This lid closes a phone clamp and is also the face by which the clamp hangs on its arm. Heights run back from the phone's back; x is along the jaws, from the centre.

The clamp's housing, 59 × 32 mm, ends at 9.2. The arm's flat face bears at 11.0, round an eye 10.3 mm across. An M4 bolt comes from the arm through the centre, down to 4.2, and pulls with about 135 N on a brass nut, 7 mm across flats and 3.2 mm high. The nut must not turn, and a tube in the housing keeps it from dropping below 5.15. Four 2.2 × 6.5 screws come from the front at x ±12 and ±24.8, through housing bosses that meet the lid's at 4.1, each in a nest 4.8 mm across and 0.6 mm deep; their tips reach 9.2.

Two jaws slide out by 22 mm each. Their legs run at up to 9.05, no nearer than 4.75 mm to the centre line on either side, and must stay covered when shut. Each jaw has a recess for the lid, 28.8 mm wide; beyond x 35.1 its rim rises to 9.6. The jaws lever on the lid with 0.25 N m in all. 100,000 a year.

The jaws lever on this plate and the bolt pulls at its middle, so it is PC-ABS, tougher than plain ABS, and injection moulded.

The plate fills the 1.8 mm between housing and arm. At each end a tongue, 28 mm wide, runs out to x 37.4 and covers the legs, with 0.4 mm on each side in the jaw's recess. From x 34.9 its tip is thinned to 1 mm, which passes 0.4 mm over the jaw's rim.

The nut goes into a hexagon pocket from the housing's side, with 0.04 mm of grip. The bolt draws it against the pocket's floor, where 2.5 mm of plastic lie behind it. The nut's chamfer and countersink may leave only a ring from 4.6 to 5.9 mm across to bear: 135 N / 10.7 mm² = 12.6 MPa.

The arm's eye leaves this floor free to bend. Taken as a loose ring from 4.2 to 10.3 mm across, it carries 135 N × 2.5 mm / 2π = 54 N mm, which makes 6 × 54 / (2.5² × 2.1 × ln(10.3 / 4.2)) = 28 MPa at the bore. PC-ABS yields at about 50 MPa, and the plate and the pocket's walls round the ring lower the stress further.

Four bosses, 4.6 mm across, reach down to the housing's at 4.1. Their pilot holes are 5.7 mm deep, 0.6 mm more than the screws need, and leave 1.2 mm under the outer face.

CAD program (CadQuery, mm):

```python
"""Back plate."""

import math
import cadquery as cq

DRAFT = 1
RIB_DRAFT = 0.6
LIGHT_GRIP = 0.04
SMALL_PILOT = 1.75
SMALL_BOSS = 4.6
M4_CLEAR = 4.2
M4_FLATS = 7
M4_NUT_H = 3.2
BODY_L = 59
BODY_H = 32
BODY_BACK = 9.2
PLATE_BACK, TONGUE_X, TONGUE_H, TONGUE_FILLET = 11, 37.4, 28, 2
TONGUE_TIP_X = 34.9
TONGUE_TIP_T = 1
CLAMP_SCREW_X = (-24.8, -12, 12, 24.8)
CLAMP_BOSS_MEET = 4.1
NUT_SEAT, NUT_BOSS = 8.5, (10.8, 9.1, 2.5)
UP = (True, True, False)


def lean(height, angle=DRAFT):
    """How far a drafted wall of that height leans."""
    return height * math.tan(math.radians(angle))


def pilot_hole(d, depth):
    """The cored hole for a thread-forming screw, along +z from its mouth, with a lead-in and draft."""
    mouth = d / 2 + 0.03
    return (
        cq.Workplane("XZ")
        .polyline([(0, 0), (mouth + 0.3, 0), (mouth, 0.3), (mouth - lean(depth, RIB_DRAFT), depth), (0, depth)])
        .close()
        .revolve(360, (0, 0, 0), (0, 1, 0))
    )


back = cq.Workplane("XY", origin=(0, 0, BODY_BACK))
tongues = (
    back.box(2 * TONGUE_X, TONGUE_H, PLATE_BACK - BODY_BACK, centered=UP)
    .edges("|Z")
    .fillet(TONGUE_FILLET)
)
plate = (
    back.box(BODY_L, BODY_H, PLATE_BACK - BODY_BACK, centered=UP)
    .union(tongues)
    .faces(">Z")
    .edges()
    .chamfer(0.3)
)

# The tongues' tips are thinned to pass over the jaws' rims
for side in (-1, 1):
    plate = plate.cut(
        cq.Workplane("XY")
        .box(4, BODY_H, BODY_BACK, centered=UP)
        .translate((side * (TONGUE_TIP_X + 2), 0, PLATE_BACK - TONGUE_TIP_T - BODY_BACK))
    )

# Screw bosses, and the pocket of the bolt's nut, which the bolt draws against its floor
height = BODY_BACK - CLAMP_BOSS_MEET
boss = cq.Workplane("XY").circle(SMALL_BOSS / 2).extrude(height, taper=-DRAFT)
pilot = pilot_hole(SMALL_PILOT, height + 0.6)
for x in CLAMP_SCREW_X:
    place = (x, 0, CLAMP_BOSS_MEET)
    plate = plate.union(boss.translate(place)).cut(pilot.translate(place))

nut_length, nut_width, nut_fillet = NUT_BOSS
nut_boss = back.placeSketch(
    cq.Sketch().rect(nut_length, nut_width).vertices().fillet(nut_fillet)
).extrude(NUT_SEAT - M4_NUT_H - BODY_BACK, taper=RIB_DRAFT)
bolt_hole = cq.Workplane("XY").circle(M4_CLEAR / 2).extrude(PLATE_BACK)
nut_pocket = (
    cq.Workplane("XY", origin=(0, 0, NUT_SEAT))
    .polygon(6, (M4_FLATS - LIGHT_GRIP) / math.cos(math.radians(30)))
    .extrude(-M4_NUT_H)
)
lead_in = cq.Workplane(
    obj=cq.Solid.makeCone(M4_FLATS / 2 + 0.3, M4_FLATS / 2 - 0.2, 0.5, pnt=cq.Vector(0, 0, NUT_SEAT - M4_NUT_H))
)
plate = plate.union(nut_boss).cut(bolt_hole).cut(nut_pocket).cut(lead_in)

result = plate
```
